- Closes the rotating carrier of a robot reducer and holds the upper ends of its two cranks. Datum: the joint face on the carrier's posts, height 0; X runs through the cranks.
- Posts: four with M10 threads at radius 38.5, 42 degrees either side of X; two at Y ±37.5 for 6 mm taper pins, 1:50.
- Ball row: 36 balls of 7 mm on a 110 mm circle, height 6, 40 degree contact, back to back with a second row below, whose inner race is on the carrier. Its preload must be set on each unit.
- Crank bearing cups, 22 mm, at X ±36, heights 2 to 8.5, put in from above and held down through a 0.5 mm shim on top.
- A 35 × 47 × 7 mm bearing on the axis, for the input gear.
- Gears 26 mm across turn over the cranks from height 19 up.
- Loads: 245 N m, 5.6 kN sideways at the balls, 5,880 N thrust.
- Grease inside; 5,000 a year.

The crank bores reach 47 mm from the axis and the ball race starts at 51.5 mm. A separate inner ring 3 mm thick would leave 1.5 mm of wall, so the race is ground into the flange itself. That calls for a hardenable steel: 42CrMo4, forged, with the race induction hardened.

Only a raised pad, 96 mm across and 3.1 mm high, touches the posts. Grinding it lowers the flange and brings the races together, which sets the preload without touching the race. Of its height, 0.1 mm is stock: a pad made at the finished 3 mm would have none to grind, and a unit whose races come out too tight could not be set. The pad is ground by the end play measured in a trial assembly plus 0.02 mm. At nominal sizes that is 0.08 + 0.02 = 0.1 mm, so races up to 0.08 mm too tight can still be set.

The cup bores run right through at 22 mm, so cups and shims enter from above; a circlip groove holds them. The centre bearing sits flush with the top at height 17.5, 1.5 mm below the gears, with 1.5 mm of wall to each crank bore. Counterbores sink the M10 heads and leave 3.5 mm under them once the pad is ground. Two forged pockets, 8.5 mm deep with 7 degrees of draft, save weight.

The model, in FreeCAD:

```python
"""Hold flange. Heights are from the reducer's output face, so the joint face, the brief's height 0, is at 41."""

import math
import FreeCAD as App
import Part
from FreeCAD import Vector

MODULE = 1
GEAR_TEETH = 24
CENTRE_TEETH = 48  # the robot's centre gear
CRANK_R = MODULE * (GEAR_TEETH + CENTRE_TEETH) / 2
LEAD_IN, EDGE, DEBURR = 0.5, 0.3, 0.2  # chamfers of seats, of small bores and ends, and of screw holes
DRILL_POINT = 118
BAND_Z1 = 40.5
BALL_D = 7
BALL_CIRCLE = 110
UPPER_ROW_Z = 47
CONTACT_ANGLE, RACE_R = 40, 3.6
RACE_DR = (RACE_R - BALL_D / 2) * math.cos(math.radians(CONTACT_ANGLE))
RACE_DZ = (RACE_R - BALL_D / 2) * math.sin(math.radians(CONTACT_ANGLE))
PRELOAD = 0.02  # the inner races stand so much closer than just touching: 2.5 kN, and 750 N m/arcmin in the balls
RIB_D = 109  # shoulder of the inner races
FLANGE_D, FLANGE_Z1, RIB_Z = 107, 58.5, 53.6
FLANGE_Z0 = 41
CENTRE_D = 47
CENTRE_W = 7
CENTRE_Z = FLANGE_Z1 - CENTRE_W
CENTRE_SEAT = CENTRE_D - 0.02  # N6
FLANGE_BORE = 44
PAD_D, PAD_Z, PAD_FILLET = 96, 44, 1.5  # the raised face that lies on the posts
PAD_FIT = 0.1  # stock on the pad, which is ground to each unit's measured end play to give PRELOAD
PAD_Z0 = FLANGE_Z0 - PAD_FIT  # the pad's face before it is ground
SCREW_R, SCREW_ANGLE, COUNTERBORE, SCREW_Z = 38.5, 42, 17, 44.5
SCREW_HOLE = 11
POCKET_R0, POCKET_R1, POCKET_HALF_ANGLE, POCKET_DEPTH = 30, 44, 27.5, 8.5
POCKET_CORNER, POCKET_FILLET, POCKET_DRAFT = 4.5, 2.5, 7
SPOT_R, SPOT_ANGLE, SPOT_D, SPOT_DEPTH = 45.5, 24, 10, 1
DOWEL_R, DOWEL_TOP, DOWEL_SPOT_D, DOWEL_SPOT_Z = 37.5, 52, 11, 47
DOWEL_D, DOWEL_L, DOWEL_TAPER = 6, 20, 1 / 50  # ISO 8736 taper pin, named by its small end
DOWEL_GRIP, DOWEL_DRILL = 0.01, 5.8  # the pin is driven 0.5 past touching
DOWEL_DEPTH, DOWEL_DRILL_DEPTH = 10, 12
CUP_D = 22
TAPER_W = 8
WASHER_T = 1
SHIM_T = 0.5
UPPER_CONE_Z = BAND_Z1 + WASHER_T
SHIM_Z = UPPER_CONE_Z + TAPER_W
BORE_CLIP_Z = SHIM_Z + SHIM_T
CLIP_T = 1
CLIP_GROOVE_W = 1.1
BORE_GROOVE_D = 23
BORE_GROOVE_Z = BORE_CLIP_Z + CLIP_T - CLIP_GROOVE_W  # the clips bear on the upper flanks


def polar(radius, angle):
    return radius * math.cos(math.radians(angle)), radius * math.sin(math.radians(angle))


def beside_cranks(radius, angle):
    """Four places, that angle to each side of each crank."""
    return [polar(radius, a) for a in (angle, 180 - angle, 180 + angle, -angle)]


CRANK_AT = [(CRANK_R, 0), (-CRANK_R, 0)]
DOWEL_AT = [(0, DOWEL_R), (0, -DOWEL_R)]
SCREW_AT = beside_cranks(SCREW_R, SCREW_ANGLE)
SPOT_AT = beside_cranks(SPOT_R, SPOT_ANGLE)


def race(row_r, row_z, rib_d, side, way):
    """Centre, bottom and rib edge (r, z) of a ball race. side: 1 outer, -1 inner; way: 1 if its rib is above the balls."""
    r, z = row_r - side * RACE_DR, row_z - way * RACE_DZ
    return (r, z), (r + side * RACE_R, z), (rib_d / 2, z + way * math.sqrt(RACE_R**2 - (rib_d / 2 - r) ** 2))


FLANGE_RACE = race(BALL_CIRCLE / 2, UPPER_ROW_Z - PRELOAD / 2, RIB_D, -1, 1)


def half_section(*corners):
    """A section to revolve, through (r, z) corners."""
    points = [Vector(r, 0, z) for r, z in corners]
    return Part.Face(Part.makePolygon(points + points[:1]))


def raced_section(ball_race, *corners):
    """A section to revolve: from the race's rib edge through the corners to its bottom, closed by the race."""
    centre, bottom, rib = (Vector(r, 0, z) for r, z in ball_race)
    outline = Part.makePolygon([rib] + [Vector(r, 0, z) for r, z in corners] + [bottom])
    middle = centre + (bottom + rib - centre * 2).normalize() * RACE_R
    return Part.Face(Part.Wire(outline.Edges + [Part.Arc(bottom, middle, rib).toShape()]))


def revolved(section):
    return section.revolve(Vector(0, 0, 0), Vector(0, 0, 1), 360)


def rims(part, *circles):
    """The circular edges with these (diameter, height)."""
    return [e for e in part.Edges if isinstance(e.Curve, Part.Circle)
            and any(abs(2 * e.Curve.Radius - d) < 1e-3 and abs(e.Curve.Center.z - z) < 1e-3 for d, z in circles)]


def cylinders(places, d, z0, z1):
    """Upright cylinders at these places, from z0 to z1."""
    return [Part.makeCylinder(d / 2, z1 - z0, Vector(x, y, z0)) for x, y in places]


def point_length(d, angle=DRILL_POINT):
    return d / 2 / math.tan(math.radians(angle / 2))


def dowel_hole_d(z):
    """The taper that runs through flange and post, at this height."""
    return DOWEL_D - DOWEL_GRIP + DOWEL_TAPER * (z - DOWEL_TOP + DOWEL_L)


def dowel_hole(mouth_z):
    """The taper from its countersunk mouth down into the post, with the drill's run-on and point."""
    end_z, drill_z, drill_r = FLANGE_Z0 - DOWEL_DEPTH, FLANGE_Z0 - DOWEL_DRILL_DEPTH, DOWEL_DRILL / 2
    mouth_r = dowel_hole_d(mouth_z - EDGE) / 2
    return revolved(half_section(
        (0, mouth_z), (mouth_r + EDGE, mouth_z), (mouth_r, mouth_z - EDGE), (dowel_hole_d(end_z) / 2, end_z),
        (drill_r, end_z), (drill_r, drill_z), (0, drill_z - point_length(DOWEL_DRILL))))


def pocket_outline(z, inset=0.0):
    """The pocket's outline at this height, so far inside its mouth."""
    side = 90 - POCKET_HALF_ANGLE
    corner_r = POCKET_CORNER - inset
    inner_r, outer_r = POCKET_R0 + POCKET_CORNER, POCKET_R1 - POCKET_CORNER  # to the corners' centres
    inner_a = side + math.degrees(math.asin(POCKET_CORNER / inner_r))
    outer_a = side + math.degrees(math.asin(POCKET_CORNER / outer_r))
    inner, outer = Vector(*polar(inner_r, inner_a), z), Vector(*polar(outer_r, outer_a), z)
    across = side - 90  # square to the pocket's end wall

    right = [inner + Vector(*polar(corner_r, a), 0) for a in (inner_a - 180, (inner_a - 180 + across) / 2, across)]
    right += [outer + Vector(*polar(corner_r, a), 0) for a in (across, (across + outer_a) / 2, outer_a)]
    left = [Vector(-p.x, p.y, p.z) for p in right]
    curves = [
        Part.Arc(right[0], right[1], right[2]),
        Part.LineSegment(right[2], right[3]),
        Part.Arc(right[3], right[4], right[5]),
        Part.Arc(right[5], Vector(0, POCKET_R1 - inset, z), left[5]),
        Part.Arc(left[5], left[4], left[3]),
        Part.LineSegment(left[3], left[2]),
        Part.Arc(left[2], left[1], left[0]),
        Part.Arc(left[0], Vector(0, POCKET_R0 + inset, z), right[0]),
    ]
    return Part.Wire([c.toShape() for c in curves])


def kidney_pocket():
    """The forged pocket on the +Y side of the hold flange."""
    floor_z = FLANGE_Z1 - POCKET_DEPTH
    inset = POCKET_DEPTH * math.tan(math.radians(POCKET_DRAFT))
    pocket = Part.makeLoft([pocket_outline(floor_z, inset), pocket_outline(FLANGE_Z1)], True, True)
    return pocket.makeFillet(POCKET_FILLET, [e for e in pocket.Edges if abs(e.CenterOfMass.z - floor_z) < 1e-3])


land_r = FLANGE_RACE[1][0]
flange = revolved(raced_section(
    FLANGE_RACE, (RIB_D / 2, RIB_Z), (FLANGE_D / 2, RIB_Z), (FLANGE_D / 2, FLANGE_Z1), (CENTRE_SEAT / 2, FLANGE_Z1),
    (CENTRE_SEAT / 2, CENTRE_Z), (FLANGE_BORE / 2, CENTRE_Z), (FLANGE_BORE / 2, PAD_Z0), (PAD_D / 2, PAD_Z0),
    (PAD_D / 2, PAD_Z), (land_r, PAD_Z)))
flange = flange.makeChamfer(LEAD_IN, rims(flange, (FLANGE_D, FLANGE_Z1), (2 * land_r, PAD_Z), (FLANGE_BORE, PAD_Z0)))
flange = flange.makeFillet(PAD_FILLET, rims(flange, (PAD_D, PAD_Z)))

pocket = kidney_pocket()
flange = flange.cut([pocket, pocket.rotated(Vector(0, 0, 0), Vector(0, 0, 1), 180)])

flange = flange.cut(cylinders(SCREW_AT, COUNTERBORE, SCREW_Z, FLANGE_Z1))
flange = flange.cut(cylinders(SCREW_AT, SCREW_HOLE, 0, FLANGE_Z1))

flange = flange.cut(cylinders(DOWEL_AT, DOWEL_SPOT_D, DOWEL_SPOT_Z, FLANGE_Z1))
taper = dowel_hole(DOWEL_SPOT_Z)
flange = flange.cut([taper.translated(Vector(x, y, 0)) for x, y in DOWEL_AT])

flange = flange.cut(cylinders(SPOT_AT, SPOT_D, FLANGE_Z1 - SPOT_DEPTH, FLANGE_Z1))

flange = flange.cut(cylinders(CRANK_AT, CUP_D, 0, FLANGE_Z1 + 1))
flange = flange.cut(cylinders(CRANK_AT, BORE_GROOVE_D, BORE_GROOVE_Z, BORE_GROOVE_Z + CLIP_GROOVE_W))
flange = flange.removeSplitter()

flange = flange.makeChamfer(EDGE, rims(
    flange, (RIB_D, RIB_Z), (CENTRE_SEAT, FLANGE_Z1), (CUP_D, FLANGE_Z1), (SCREW_HOLE, SCREW_Z)))
flange = flange.makeChamfer(DEBURR, rims(flange, (COUNTERBORE, FLANGE_Z1)))

result = flange
Part.show(result)
```
